Below each track motor something must keep stones off the motor and its hoses. Measure from the motor's axis. The belt curls round the rear at a radius of 205 mm, and the ground is 258 mm below. A 224 mm high end plate, centred on the axis, stands 255 mm ahead. The motor's mounting bolts reach a radius of about 140 mm, and hose elbows reach 248 mm forward, within 45 mm of the axis height. Along the axis, cover a length of 203 mm, starting over the edge of a mounting plate that will be cut to suit the inside of this part. A separate upper half meets it at axis height behind the motor. Left and right motors are mirrored. 100 a year; it will scrape over rubble.

A curved shell would need rolling, while a band with a few flats needs only the press brake. I take 6 mm S355, laser-cut as a plain strip and bent three times: 45°, 45° and 22.5°.

The first three flats lie 183 mm from the axis. The rounded corners reach about 197 mm, which leaves some 8 mm to the belt. Inside, 177 mm clears the mounting bolts easily. The last flat slopes up at 22.5° and meets the end plate about 109 mm below the axis, just within that plate's 112 mm half-height. The hose elbows get their room ahead of the motor this way.

The inside bend radius is 12 mm, twice the thickness. The band has no holes, so one part serves both sides. It is not turned; only its other edge meets the mounting plate. The cost is ground clearance: its lowest face is 75 mm above the ground.

The model, in CadQuery:

```python
"""Guard bottom, drawn upside down: the origin lies on the motor's axis, X points forward, Y down and Z along the axis."""

import math
import cadquery as cq

BEAM_REAR = -730
HEAVY_PLATE = 20
SPROCKET = (-1005, 258)
GUARD_R = 183
GUARD_THICK = 6
GUARD_BEND_R = 12
GUARD_WIDTH = 203
GUARD_SLOPE = 22.5
GUARD_CORNER = GUARD_R * math.tan(math.radians(22.5))
GUARD_FRONT = BEAM_REAR - HEAVY_PLATE - SPROCKET[0]


def guard_corners(inset):
    """The half of the guard's outline at +Y, about the motor's axis, which is also the sprocket's, from the rear to the square-cut front end."""
    r, slope = GUARD_R - inset, math.radians(GUARD_SLOPE)
    corner, knee = r * math.tan(math.radians(22.5)), GUARD_CORNER - inset * math.tan(slope / 2)
    front = GUARD_FRONT - inset * math.sin(slope)
    return [(-r, 0), (-r, corner), (-corner, r), (knee, r), (front, r - (front - knee) * math.tan(slope))]


guard = (
    cq.Workplane("XY")
    .polyline(guard_corners(0) + guard_corners(GUARD_THICK)[::-1])
    .close()
    .extrude(GUARD_WIDTH)
)

for inset, radius in ((0, GUARD_BEND_R + GUARD_THICK), (GUARD_THICK, GUARD_BEND_R)):
    bends = guard_corners(inset)[1:-1]
    guard = (
        guard.edges("|Z")
        .filter(lambda e: any(math.dist((e.Center().x, e.Center().y), p) < 0.1 for p in bends))
        .fillet(radius)
    )

result = guard
```
